A servo motor's phase is four coils in series, each on an insulated tooth, and 240,000 coils are needed a year. The former has flanks 4.05 mm either side of the tooth's middle, half-round ends centred 35 mm from mid-stack, and cheeks that leave room from 23.2 to 34.1 mm from the motor's axis; the slot's centre line leaves that axis at 15° to the tooth, and the coil must stay 0.5 mm clear of it. One turn gives about 1.02 V rms at 5,000 rpm, where the three phases in star may reach 165 V between lines, and peak torque takes 430 ampere-turns a tooth from a drive that gives 21.2 A rms; both ends must pass through a board whose rear face is 45.1 mm from mid-stack.

Two limits fix the turns. The drive's current needs at least 430 / 21.2 = 20.3, and the voltage allows 165 / 1.73 / 4 / 1.02 = 23. I take 21, the fewest, which leaves most room for copper and gives 148 V.

The wire is 1 mm copper, 1.05 over its enamel. At a pitch of 1.08, ten places take 10.8 of the 10.9 mm between the cheeks. The second and third layers are shorter, because the slot narrows toward the shoe; the nearest wire stays about 0.5 from the centre line.

It is wound straight onto the tooth in ordered layers. It starts at the shoe and finishes at the yoke on the other flank, so the two ends are well apart. Both leave at the rear and stand 0.8 beyond the board for soldering. A turn that skips a place arches 1.1 higher to pass over the others. Each coil takes 3.7 m of wire, 0.08 Ω when cold.

The model, in build123d:

```python
"""Coil."""

import math
from build123d import *

STACK_L = 70
TOOTH_W = 6.5
LINER = 0.8
LINER_END = 8.5
ENAMEL = 0.025  # on the magnet wire
WIRE_D, WIRE_PITCH, OUTER_TURN, CROSSOVER = 1, 1.08, 33.55, 1.1  # a turn that skips a place arches higher by the crossover
LAYERS = ((9, 0), (0, 6), (4, 0))  # 21 turns; the first and last place of each layer, counted from the yoke
BOARD_T = 1.6
COIL_TAIL = 0.8
WEB_FACE = TOOTH_W / 2 + LINER


def coil_legs():
    """(x, y) of each straight run of the wire, in the order of winding: from the shoe to the yoke, in again, and out."""
    legs = []
    for layer, (first, last) in enumerate(LAYERS):
        way = 1 if last > first else -1
        runs = [(side * (WEB_FACE + WIRE_PITCH * (layer + 0.5)), OUTER_TURN - k * WIRE_PITCH) for k in range(first, last + way, way) for side in (1, -1)]
        at_cheek = legs and legs[-1][1] == runs[0][1]  # there the wire climbs within one turn
        legs = legs[:-1] + runs[1:] if at_cheek else legs + runs
    return legs


def loop_end(leg, after):
    """How far from the stack's middle the half turn between two runs begins."""
    return STACK_L / 2 + CROSSOVER * (abs(leg[1] - after[1]) > 1.5 * WIRE_PITCH)


COIL_TAIL_END = STACK_L / 2 + LINER_END + BOARD_T + COIL_TAIL
ENAMELLED_D = WIRE_D + 2 * ENAMEL

legs, z = coil_legs(), COIL_TAIL_END
with BuildPart() as coil:
    with BuildLine() as wire:
        for k, (leg, after) in enumerate(zip(legs, legs[1:])):
            way = 1 if k % 2 else -1
            Line((*leg, z), (*leg, z := way * loop_end(leg, after)))
            ThreePointArc((*leg, z), ((leg[0] + after[0]) / 2, (leg[1] + after[1]) / 2, z + way * math.dist(leg, after) / 2), (*after, z))
        Line((*legs[-1], z), (*legs[-1], COIL_TAIL_END))
    with BuildSketch(Plane.XY.offset(COIL_TAIL_END)):
        with Locations(legs[0]):
            Circle(ENAMELLED_D / 2)
    sweep(path=wire.wire())

result = coil.part
```
